Each keyed wheel and sprocket stack on a rail shuttle is held on its shaft end by one screw and a washer. One washer should serve all 22 places.

- The shaft is 25 mm in diameter and ends 0.5 mm below the face to be clamped.
- The clamped bore is also 25 mm, with 0.5 mm chamfers and a keyway 8 mm wide and 3.3 mm deep.
- On the wheels, the washer sits in a recess 36 mm in diameter.
- Screw: M8 countersunk, 90°, with a head about 5 mm high. It must not stand proud.
- The vehicle's side skin lies 5.5 mm outside the clamped face.
- Clamping force: about 10 kN.
- 6,600 a year.

The screw head sets the thickness. It is almost 5 mm high, so a 5 mm washer just sinks it, and the assembly stays half a millimetre inside the side skin.

At 32 mm the washer overlaps the 25 mm bore by 3.5 mm all round and drops into the 36 mm recess with 2 mm to spare. After the chamfers and the keyway, some 200 mm² are left to press on: 10 kN gives about 50 MPa, which is mild for steel.

With 6,600 a year, the part should fall off a bar lathe complete. Free-cutting 11SMnPb30 suits that: turn, drill 9 mm, countersink, part off. The outer edges get a 0.5 mm chamfer.

The model, in CadQuery:

```python
"""End washer."""

import cadquery as cq

EDGE = 0.5  # lead-in chamfer
CLEAR = {3: 3.4, 4: 4.5, 5: 5.5, 6: 6.6, 8: 9, 10: 11}
COLLAR_D = 32
WASHER_T = 5


result = (
    cq.Workplane("XY")
    .circle(COLLAR_D / 2)
    .extrude(WASHER_T)
    .edges("%CIRCLE")
    .chamfer(EDGE)
    .faces(">Z")
    .workplane(origin=(0, 0, WASHER_T))
    .cskHole(CLEAR[8], 2.24 * 8, 90)
)
```
